This piece is the frame of a small indoor robot car, 3,000 a year: it holds four gearmotors and carries 0.5 kg of boards on M3 spacers, on a flat top of at least 125 x 60 mm with a way up for eight leads. From the car's centre at floor level (x forward, y sideways, z up), each gearmotor bears on a vertical face at y = ±36 with its axis at x = ±55, z = 32.5; an 8.6 mm hub turns in that face, a 4 mm stud sits 12.25 mm nearer the middle, and two M3 screws 20.6 mm nearer it, 8.75 mm above and below the axis. One wheel may put 8.5 N on its axis at y = 55.5; the drives reach up to z = 45 and, from x = ±26.3 inward, their soft motor straps and hooks stand out to y = ±37.9, the tyres begin at y = ±42.5, the floor clearance is 15 mm, and solder tags at x = ±7.4 on the motors' outer sides must stay within reach.

One folded sheet gives the flat top and all four mounting faces with no joints to shake loose. I laser cut 2 mm 5052 and fold down four tabs at a 2 mm inside radius. The wheel's 8.5 × 18.5 = 157 N mm stresses a tab to about 6 MPa. Beside the edge slots, where 9.5 mm of its width is left, the sheet sees 8.5 × 27 / (9.5 × 2² / 6) = 36 MPa.

The tabs are 43.5 mm long and end 18 mm above the floor. Their inner ends, at x = ±26.5, stop 0.2 mm short of the straps, so each gearmotor is pushed toward the middle of the car while its screws are tightened. Between them 53 mm of each side stays open for the soldering iron. Slits 1 mm wide beside the bends keep the sheet from tearing there.

The top is at 53 mm, so its underside clears the drives by 6 mm. The hub turns in a 10.5 mm hole with 0.95 mm all round, and the stud and screws get 4.6 and 3.4 mm holes. For spacers there are eight 3.8 mm holes and six slots of the same width, so that boards of many patterns fit. The leads come up through a 13 mm hole between the two middle slots.

The part in FreeCAD (millimetres):

```python
"""Deck."""

import math

import FreeCAD as App
import Part
from FreeCAD import Vector

WHEELBASE = 110
WHEEL_D = 65
AXLE_Z = WHEEL_D / 2
SHEET = 2
DECK_L, DECK_TOP = 140, 53
TAB_Y = 36  # inner face of the tabs
BEND_R = 2  # the least inside radius that 5052 takes
BEND_Y = TAB_Y - BEND_R
RELIEF_W, RELIEF_Y = 1, BEND_Y - SHEET / 2  # slits beside the bends, which would tear without them
TAB_L, TAB_FOOT, TAB_R = 43.5, 18, 6
DECK_HOLE_D = 3.8  # for M3 spacers
DECK_HOLES = [(-55.5, 21.5), (-55.5, -21.5), (-40, 21.5), (-26.5, -21.5), (-10.5, 28.5), (-10.5, -28.5), (8, 0), (28, 0)]
CABLE_HOLE_X, CABLE_HOLE_D = 44.5, 13
EDGE_SLOT_X, EDGE_SLOT_Y, EDGE_SLOT_L = 45.5, 28.5, 34
MID_SLOT_X, MID_SLOT_Y, MID_SLOT_L = 44.5, 13, 38.5
TAB_HUB_D, TAB_STUD_D, TAB_BOLT_D = 10.5, 4.6, 3.4
BOLT_X = -20.6
BOLT_PITCH = 17.5
BOLTS = [(BOLT_X, side * BOLT_PITCH / 2) for side in (1, -1)]
MODULE = 0.5
PINION_TEETH = 14
WHEEL_TEETH = 35
PIN_X = -MODULE * (PINION_TEETH + WHEEL_TEETH) / 2


def tab_holes():
    """(x, z, diameter) of the holes in a front tab: wheel hub, gearbox stud and two screws."""
    axle = WHEELBASE / 2
    return [(axle, AXLE_Z, TAB_HUB_D), (axle + PIN_X, AXLE_Z, TAB_STUD_D), *[(axle + x, AXLE_Z + y, TAB_BOLT_D) for x, y in BOLTS]]


def deck_hole(x, y, d):
    """Cutter for a round hole in the deck."""
    return Part.makeCylinder(d / 2, SHEET, Vector(x, y, DECK_TOP - SHEET))


def deck_slot(x, y, length, width, rotation=0):
    """Cutter for a slot in the deck, centred on (x, y), with its overall length along x before rotation."""
    r = width / 2
    c = length / 2 - r
    p1, p2, p3, p4 = Vector(-c, -r, 0), Vector(c, -r, 0), Vector(c, r, 0), Vector(-c, r, 0)
    wire = Part.Wire([
        Part.LineSegment(p1, p2).toShape(),
        Part.Arc(p2, Vector(c + r, 0, 0), p3).toShape(),
        Part.LineSegment(p3, p4).toShape(),
        Part.Arc(p4, Vector(-c - r, 0, 0), p1).toShape(),
    ])
    slot = Part.Face(wire).extrude(Vector(0, 0, SHEET))
    slot.Placement = App.Placement(Vector(x, y, DECK_TOP - SHEET), App.Rotation(Vector(0, 0, 1), rotation))
    return slot


tab_x = DECK_L / 2 - TAB_L
bend_z = DECK_TOP - SHEET - BEND_R


def bend_point(radius, angle):
    """Point on the bend's section, at an angle up from +y."""
    a = math.radians(angle)
    return Vector(tab_x, BEND_Y + radius * math.cos(a), bend_z + radius * math.sin(a))


outer_r = BEND_R + SHEET
inner_top = Vector(tab_x, BEND_Y, bend_z + BEND_R)
outer_top = Vector(tab_x, BEND_Y, DECK_TOP)
outer_side = Vector(tab_x, TAB_Y + SHEET, bend_z)
outer_foot = Vector(tab_x, TAB_Y + SHEET, TAB_FOOT)
inner_foot = Vector(tab_x, TAB_Y, TAB_FOOT)
inner_side = Vector(tab_x, TAB_Y, bend_z)
profile = Part.Wire([
    Part.LineSegment(inner_top, outer_top).toShape(),
    Part.Arc(outer_top, bend_point(outer_r, 45), outer_side).toShape(),
    Part.LineSegment(outer_side, outer_foot).toShape(),
    Part.LineSegment(outer_foot, inner_foot).toShape(),
    Part.LineSegment(inner_foot, inner_side).toShape(),
    Part.Arc(inner_side, bend_point(BEND_R, 45), inner_top).toShape(),
])
tab = Part.Face(profile).extrude(Vector(TAB_L, 0, 0))
foot_corners = [e for e in tab.Edges if abs(e.CenterOfMass.z - TAB_FOOT) < 1e-4 and abs(e.Length - SHEET) < 1e-4]
tab = tab.makeFillet(TAB_R, foot_corners)
tab = tab.cut([Part.makeCylinder(d / 2, SHEET, Vector(x, TAB_Y, z), Vector(0, 1, 0)) for x, z, d in tab_holes()])
tabs = [tab, tab.mirror(Vector(0, 0, 0), Vector(1, 0, 0))]
tabs += [t.mirror(Vector(0, 0, 0), Vector(0, 1, 0)) for t in tabs]

deck = Part.makeBox(DECK_L, 2 * BEND_Y, SHEET, Vector(-DECK_L / 2, -BEND_Y, DECK_TOP - SHEET))
deck = deck.fuse(Part.makeBox(2 * tab_x, 2 * TAB_Y, SHEET, Vector(-tab_x, -TAB_Y, DECK_TOP - SHEET))).removeSplitter()

cutters = [deck_hole(x, y, DECK_HOLE_D) for x, y in DECK_HOLES]
cutters.append(deck_hole(CABLE_HOLE_X, 0, CABLE_HOLE_D))
for sx in (1, -1):
    for sy in (1, -1):
        cutters.append(deck_slot(sx * (tab_x - RELIEF_W / 2), sy * TAB_Y, 2 * (TAB_Y - RELIEF_Y), RELIEF_W, rotation=90))
        cutters.append(deck_slot(sx * EDGE_SLOT_X, sy * EDGE_SLOT_Y, EDGE_SLOT_L, DECK_HOLE_D))
for sy in (1, -1):
    cutters.append(deck_slot(MID_SLOT_X, sy * MID_SLOT_Y, MID_SLOT_L, DECK_HOLE_D))
deck = deck.cut(cutters)

result = deck.fuse(tabs).removeSplitter()
Part.show(result)
```
